- Holds a ball bearing up in a plastic hub, from below. The bearing carries a turntable with an off-centre load.
- Datum: the bearing's axis and its lower face; depths run downward.
- Bearing: outer ring 24 mm across, its end face 21.2 mm inside; inner ring 17.9 mm outside, and it turns.
- A gear's 17.6 mm boss comes up through the middle to the inner ring. The gear's teeth, 21 mm across, begin 1.8 mm down.
- Hub: 27.6 mm across, ending 0.15 mm above the datum, with two screw bosses 15.8 mm from the axis, opposite each other. Screws ST2.2, heads 4.2 mm across.
- A pinion beside the gear, 15.1 mm from the axis and square to the line of the screws, has its top 1.4 mm down. It should not be able to climb off its shaft.
- Tipping moment 0.18 N m, with 3.4 N of weight.
- 200,000 a year.

Only 1.8 mm lies between the bearing and the gear's teeth. A plastic clamp that thin would creep, so this is a plate of 0.8 mm mild steel, pierced and blanked in one stroke and zinc plated. It leaves 1.0 mm to the teeth.

The 21.6 mm hole covers 1.2 mm of the outer ring all round. It stays well clear of the turning inner ring and the gear's boss. Because the hub ends 0.15 mm short, the plate bears on the ring before it meets the plastic, so the screws clamp the bearing without play.

The outline is a disc as wide as the hub, with two ears 6.2 mm wide for the screws. If the load tips along the line of the screws, one of them holds about (180 N mm + 3.4 N × 12 mm) / 27.8 mm = 8 N. If it tips across that line, each of them holds about (180 N mm + 3.4 N × 12 mm) / (2 × 12 mm) = 9 N. Either is little for an ST2.2 in plastic. The disc also reaches over part of the pinion, 0.6 mm above it, and so keeps it on its shaft.

The model, in build123d:

```python
"""Bearing retainer. Its z runs up from the plate's underside; the bearing's lower face is at z = 0.8."""

from math import cos, radians, sin
from build123d import *

SCREW_CLEAR = 2.5
SCREW_HEAD = 4.6
HUB_D, SHOULDER_D, RETAINER_T, RETAINER_SCREW_R = 27.6, 21.6, 0.8, 15.8


def polar(r, angle):
    return r * cos(radians(angle)), r * sin(radians(angle))


def rounded(corners):
    """A flat outline from (x, y, radius) corners."""
    with BuildSketch() as outline:
        Polygon(*[c[:2] for c in corners], align=None)
        for x, y, r in corners:
            fillet(outline.vertices().sort_by_distance((x, y, 0))[0], r)
    return outline.sketch


def both_sides(right):
    """All corners of an outline from those on its +x side."""
    return right + [(-x, y, r) for x, y, r in reversed(right)]


def retainer_outline():
    r, ear = HUB_D / 2, SCREW_HEAD / 2 + 0.8
    corner, neck = polar(r / cos(radians(33)), 33), (r - ear * cos(radians(66))) / sin(radians(66))
    upper = [(*corner, r - 0.1), (ear, neck, 1), (ear, RETAINER_SCREW_R + ear, ear - 0.1)]
    return both_sides([(x, -y, r) for x, y, r in reversed(upper)] + upper)


with BuildPart() as retainer:
    extrude(rounded(retainer_outline()), amount=RETAINER_T)
    Hole(SHOULDER_D / 2)
    with Locations((0, RETAINER_SCREW_R), (0, -RETAINER_SCREW_R)):
        Hole(SCREW_CLEAR / 2)

result = retainer.part
```
